- End piece of a robot's rod; holds a plastic liner that runs on a 14 mm ball.
- Datum: the ball's centre and the rod's axis.
- The cup opens square to the rod, since it is pulled sideways onto its ball. The liner is 15.84 mm across, with a lip 2 mm past the centre and a 5.09 mm pip at its back, which is pressed in, and must be removable.
- The rod is a carbon tube, 14 mm outside and 10 mm inside, starting 60.5 mm from the datum.
- A spring holder pivots 35 mm from the datum on two M3 shoulder screws, one on each side. Their bushes need seats 13 mm apart.
- Load along the rod: up to 1,210 N, push and pull. The cup leans 40° on its stud.
- It moves with the rod, so every gram counts. 1,800 a year.

A pull on the rod has to go round the ball through the side of an open cup. The head is a 20 mm sphere with a 15.875 mm cavity, which leaves a rim of only 2 mm. I estimate 355 MPa in it at full load. 6061 yields at 240 MPa, so I use 7075-T6, which yields at 455 MPa. A bigger head would add moving mass. It wouldn't cost lean, since the step in the neck beside the mouth meets the stud first, at 41°.

Head, neck and spigot are turned in one piece; the cup and flats are then milled. The neck narrows to 10 mm behind the head and widens to the tube's 14 mm.

The spigot is 9.8 mm × 25 mm, which leaves 0.1 mm all round for epoxy. Full load puts 1,210 / (π × 9.8 × 25) = 1.6 MPa on the bond. A 6 mm bore, 40 mm deep, takes out 3 g.

A 5 mm hole through the cup's back takes the liner's pip and lets a punch push it out. Flats 13 mm apart seat the pivots. The part is anodised black.

CAD program (CadQuery, mm):

```python
"""Socket. Ball centre at the origin, the rod along z; the cup opens to +x."""

from math import asin, atan2, cos, hypot, sin, sqrt
import cadquery as cq

HEAD_D, CUP_D, MOUTH, MOUTH_L, PIP_D = 20, 15.875, 2, 13, 5
SOCKET_NECK_D, SOCKET_COVE, SOCKET_TAPER_Z, SOCKET_L = 10, 6, 26, 60
TUBE_D = 14
SPIGOT_D, SPIGOT_L, SOCKET_BORE, SOCKET_BORE_L = 9.8, 25, 6, 40
PIVOT_Z, PIVOT_FLATS, PIVOT_FLAT_L = 35, 13, 16


def bore(d, depth):
    """The room of a hole that runs down from z = 0, with a drill point."""
    return (
        cq.Workplane("XZ")
        .polyline([(0, 0), (d / 2, 0), (d / 2, -depth), (0, -depth - 0.182 * d)])
        .close()
        .revolve(360, (0, 0, 0), (0, 1, 0))
    )


def cove(ball_d, neck_d, r):
    """The round groove behind a ball: its centre's radius, its distance from the ball's centre, and its own radius."""
    return neck_d / 2 + r, sqrt((ball_d / 2 + r) ** 2 - (neck_d / 2 + r) ** 2), r


def flank_angle(groove, end):
    """The slope, in radians from the axis, of the cone that leaves a cove tangentially and ends at (radius, z)."""
    out, along = end[0] - groove[0], end[1] - groove[1]
    return atan2(out, along) + asin(groove[2] / hypot(out, along))


def ball_section(ball_d, groove, shank):
    """A ball at the origin, its cove, a cone, and the shank's points (radius, z) that follow along +z."""
    r, (centre, along, size), slope = ball_d / 2, groove, flank_angle(groove, shank[0])
    touch = (centre * r / (r + size), along * r / (r + size))
    end = (centre - size * cos(slope), along + size * sin(slope))
    return (
        cq.Workplane("XZ")
        .moveTo(0, -r)
        .threePointArc((r, 0), touch)
        .threePointArc((centre - size, along), end)
        .polyline([*shank, (0, shank[-1][1])], includeCurrent=True)
        .close()
    )


SOCKET_GROOVE = cove(HEAD_D, SOCKET_NECK_D, SOCKET_COVE)
SOCKET_SHANK = [(TUBE_D / 2, SOCKET_TAPER_Z), (TUBE_D / 2, SOCKET_L), (SPIGOT_D / 2, SOCKET_L), (SPIGOT_D / 2, SOCKET_L + SPIGOT_L - 1), (SPIGOT_D / 2 - 0.6, SOCKET_L + SPIGOT_L)]

mouth = cq.Workplane("XY", origin=(MOUTH, 0, MOUTH_L - 2 * HEAD_D)).box(
    HEAD_D, 2 * HEAD_D, 2 * HEAD_D, centered=(False, True, False)
)
cup = (
    cq.Workplane("XY")
    .moveTo(0, CUP_D / 2)
    .threePointArc((-CUP_D / 2 * sqrt(0.5), CUP_D / 2 * sqrt(0.5)), (-CUP_D / 2, 0))
    .lineTo(MOUTH + 1, 0)
    .lineTo(MOUTH + 1, CUP_D / 2)
    .close()
    .revolve(360, (0, 0, 0), (1, 0, 0))
)
pip = cq.Workplane("YZ").circle(PIP_D / 2).extrude(HEAD_D, both=True)
flats = (
    cq.Workplane("YZ")
    .pushPoints([(s * (PIVOT_FLATS + 6.35) / 2, PIVOT_Z) for s in (-1, 1)])
    .slot2D(PIVOT_FLAT_L, 6.35, 90)
    .extrude(TUBE_D, both=True)
)
pivot = cq.Workplane("XZ", origin=(0, 0, PIVOT_Z)).circle(3 / 2).extrude(TUBE_D, both=True)

result = (
    ball_section(HEAD_D, SOCKET_GROOVE, SOCKET_SHANK)
    .revolve(360, (0, 0, 0), (0, 1, 0))
    .cut(bore(SOCKET_BORE, SOCKET_BORE_L).translate((0, 0, SOCKET_L + SPIGOT_L)))
    .cut(mouth)
    .cut(cup)
    .cut(pip)
    .cut(flats)
    .cut(pivot)
)
```
